A robot's drive wheel, 127 mm across, needs a tyre that never has to be pumped up and grips hard floors that are sometimes wet, from -20 to 50 °C. It goes on a steel rim, 98 mm across and 32 mm wide, with a middle groove 6 mm wide and 3 mm deep and six half-round flutes of 4 mm radius, also 3 mm deep, across its full width; covers 100 mm across and 3 mm thick are then screwed to both sides of the rim. It carries 500 N and passes on 9 N m, and 20,000 are needed a year.

With no air allowed, the tyre is solid: natural rubber, 14.5 mm thick over the rim, which grips well and softens knocks. It damps little, and so stays cool as it rolls.

It must not creep on the rim. The bore is moulded at 95 mm and stretches by 3 mm. A rib fills the groove, and six lugs fill the flutes. At a radius of 47.5 mm, 9 N m is 190 N, or 32 N a lug. The seat is 33 mm wide, so each cover squeezes it by 0.5 mm. Recesses, 100.6 mm across once the tyre is on the rim, take the covers, and the side walls stand 0.2 mm beyond them.

The whole tyre is drawn as moulded, and is smaller than it stands on the rim. Rubber keeps its volume, so a tyre moulded at 127 mm would grow to √(127² + 98² - 95²), about 129 mm. Its tread is therefore moulded at √(127² - 98² + 95²), about 124.7 mm, and its recesses likewise at 97.7 mm.

The crown is rounded to 31.5 mm, so the wheel runs on its middle and turns easily on the spot. Two grooves round the middle and 24 on each shoulder take up water.

It is compression moulded. Two side plates meet in the inner rib, and four segments form the tread; the shoulder grooves have 14° of draft, and the rubber gives for the rest.

The part in FreeCAD (millimetres):

```python
"""Tyre."""

import math
import FreeCAD as App
import Part
from FreeCAD import Vector

TYRE_D = 124.7  # grows to 127 on the rim
CROWN_R, CROWN_FLAT_Z = 31.5, 1.2
SHOULDER_Z, SHOULDER_R = 18, 1.2
SIDE_WALL_Z = 19.2
BEAD_RADII, BEAD_W, BEAD_H = (52, 50.4), 1.2, 0.4  # two ribs round each side wall
SEAM_W = 0.4  # a fine groove round the middle of the tread, half as deep as it is wide
RECESS_D = 97.7  # grows to 100.6 on the rim, round covers of 100
TYRE_STRETCH, TYRE_SQUEEZE = 1.5, 0.5  # a side, on the rim and between the covers; the whole tyre is drawn as moulded
CENTRE_GROOVE_Z, CENTRE_GROOVE_W, CENTRE_GROOVE_DEPTH = 3.5, 1.4, 1.4
TREADS = 24
TREAD_PITCH = 360 / TREADS
TREAD_Z, TREAD_END = 13.3, 4.8  # a shoulder groove's knee, and how far beyond it the groove runs out
TREAD_LINE = [(5, -4.1), (-3.5, 0), (-8.5, 7.6)]  # tip, knee and tail: round the tyre, and across the crown
TREAD_W, TREAD_DEPTH, TREAD_DRAFT = 3.2, 1.6, 14
RIM_D = 98
RIM_Z = 16
RIB_Z, RIB_DEPTH = 3, 3  # groove for the tyre's inner rib
LUG_D = 8  # flutes for the tyre's lugs, as deep as the rib
LUG_R = RIM_D / 2 - RIB_DEPTH + LUG_D / 2
SCREWS = 6
LUG_ANGLE = 180 / SCREWS


def line(a, b):
    return Part.LineSegment(a, b).toShape()


def arc(a, b, c):
    return Part.Arc(a, b, c).toShape()


def crown(z):
    """The tyre's radius at z."""
    return TYRE_D / 2 - CROWN_R + math.sqrt(CROWN_R**2 - (abs(z) - CROWN_FLAT_Z)**2)


def shoulder(bead):
    """The start, middle and end of the shoulder's rounding, from the crown to the line towards the bead."""
    corner = Vector(crown(SHOULDER_Z), 0, SHOULDER_Z)
    crown_centre = Vector(TYRE_D / 2 - CROWN_R, 0, CROWN_FLAT_Z)
    along = (bead - corner).normalize()
    outward = Vector(along.z, 0, -along.x)
    start = corner - outward * SHOULDER_R - crown_centre
    run = start.dot(along)
    travel = -run - math.sqrt(run**2 - start.dot(start) + (CROWN_R - SHOULDER_R)**2)
    centre = crown_centre + start + along * travel
    to_crown = (centre - crown_centre).normalize()
    middle = (to_crown + outward).normalize()
    return [centre + way * SHOULDER_R for way in (to_crown, middle, outward)]


def tread_outline(inset, z, way):
    """The outline of a shoulder groove, drawn in by inset, at height z over its plane; way -1 draws it left-handed."""
    tip, knee, tail = [Vector(way * x, y, z) for x, y in TREAD_LINE]
    w, end, bend_r = TREAD_W / 2 - inset, TREAD_END - inset, 2.5
    d1, d2 = (knee - tip).normalize(), (tail - knee).normalize()
    n1, n2 = Vector(way * d1.y, -way * d1.x, 0), Vector(way * d2.y, -way * d2.x, 0)  # towards the inside of the bend
    middle = (n1 + n2).normalize()
    centre = knee + (n1 + n2) * (bend_r / (1 + n1.dot(n2)))

    def wall(offset):
        """Points along one wall, from the tip to the end."""
        r = bend_r - offset
        p = knee + n2 * offset
        return [tip + n1 * offset, centre - n1 * r, centre - middle * r, centre - n2 * r,
                p + d2 * ((end - p.y) / d2.y)]

    a, b = wall(w), wall(-w)
    return Part.Wire([
        line(a[4], a[3]),
        arc(a[3], a[2], a[1]),
        line(a[1], a[0]),
        arc(a[0], tip - d1 * w, b[0]),
        line(b[0], b[1]),
        arc(b[1], b[2], b[3]),
        line(b[3], b[4]),
        line(b[4], a[4]),
    ])


def tread_pair():
    """The room of one shoulder groove and its mirror image, on +x."""
    lean, clear = math.asin((TREAD_Z - CROWN_FLAT_Z) / CROWN_R), 0.2
    depth = clear + TREAD_DEPTH
    x_dir, z_dir = Vector(0, 1, 0), Vector(math.cos(lean), 0, math.sin(lean))
    above_knee = App.Placement(Vector(crown(TREAD_Z), 0, TREAD_Z) + z_dir * clear,
                               App.Rotation(x_dir, z_dir.cross(x_dir), z_dir, "ZXY"))
    upper, lower = [
        Part.makeLoft([
            tread_outline(0, 0, way),
            tread_outline(depth * math.tan(math.radians(TREAD_DRAFT)), -depth, way),
        ], True, True).transformed(above_knee.toMatrix())
        for way in (1, -1)
    ]
    return [upper, lower.rotated(Vector(0, 0, 0), Vector(1, 0, 0), 180)]


def centre_groove(z):
    """The section of a groove with a round bottom."""
    r, half = crown(z), CENTRE_GROOVE_W / 2
    bottom, outside = r - CENTRE_GROOVE_DEPTH, r + CENTRE_GROOVE_DEPTH
    a, b = Vector(bottom + half, 0, z - half), Vector(bottom + half, 0, z + half)
    c, d = Vector(outside, 0, z + half), Vector(outside, 0, z - half)
    return Part.Face(Part.Wire([arc(a, Vector(bottom, 0, z), b), line(b, c), line(c, d), line(d, a)]))


treads = tread_pair()
foot, top, bore, seat_z = BEAD_W / 2, BEAD_W / 2 - BEAD_H, RIM_D / 2 - TYRE_STRETCH, RIM_Z + TYRE_SQUEEZE
beads = [point for r in BEAD_RADII for point in ((r + foot, SIDE_WALL_Z), (r + top, SIDE_WALL_Z + BEAD_H), (r - top, SIDE_WALL_Z + BEAD_H), (r - foot, SIDE_WALL_Z))]
rounding = shoulder(Vector(beads[0][0], 0, beads[0][1]))
side = [(rounding[2].x, rounding[2].z), *beads, (RECESS_D / 2, SIDE_WALL_Z), (RECESS_D / 2, seat_z), (bore, seat_z), (bore, RIB_Z), (bore - RIB_DEPTH, RIB_Z)]

flat = line(Vector(TYRE_D / 2, 0, -CROWN_FLAT_Z), Vector(TYRE_D / 2, 0, CROWN_FLAT_Z))
crowns = []
for way in (1, -1):
    a, b, c = [Vector(p.x, 0, way * p.z) for p in rounding]
    middle_z = way * (CROWN_FLAT_Z + rounding[0].z) / 2
    crowns.append([
        arc(Vector(TYRE_D / 2, 0, way * CROWN_FLAT_Z), Vector(crown(middle_z), 0, middle_z), a),
        arc(a, b, c),
    ])
upper, lower = crowns
outline = Part.makePolygon([Vector(r, 0, z) for r, z in side + [(r, -z) for r, z in reversed(side)]])
section = Part.Face(Part.Wire([flat, *upper, *outline.Edges, *reversed(lower)]))

seam = Part.Face(Part.Wire([Part.Circle(Vector(TYRE_D / 2, 0, 0), Vector(0, 1, 0), SEAM_W / 2).toShape()]))
section = section.cut([seam, centre_groove(CENTRE_GROOVE_Z), centre_groove(-CENTRE_GROOVE_Z)]).Faces[0]
section = section.rotated(Vector(0, 0, 0), Vector(0, 0, 1), -1)  # the revolution starts in the gap between two shoulder grooves
tyre = section.revolve(Vector(0, 0, 0), Vector(0, 0, 1), 360)

lugs = []  # lugs against slip on the rim
for i in range(SCREWS):
    angle = math.radians(LUG_ANGLE + TREAD_PITCH / 2 + i * 360 / SCREWS)
    r = LUG_R - TYRE_STRETCH
    lugs.append(Part.makeCylinder(LUG_D / 2 - 0.05, 2 * seat_z, Vector(r * math.cos(angle), r * math.sin(angle), -seat_z)))
tyre = tyre.fuse(lugs).removeSplitter()

tyre = tyre.cut([
    groove.rotated(Vector(0, 0, 0), Vector(0, 0, 1), (i + 0.5) * TREAD_PITCH)
    for i in range(TREADS) for groove in treads
])

result = tyre
Part.show(result)
```
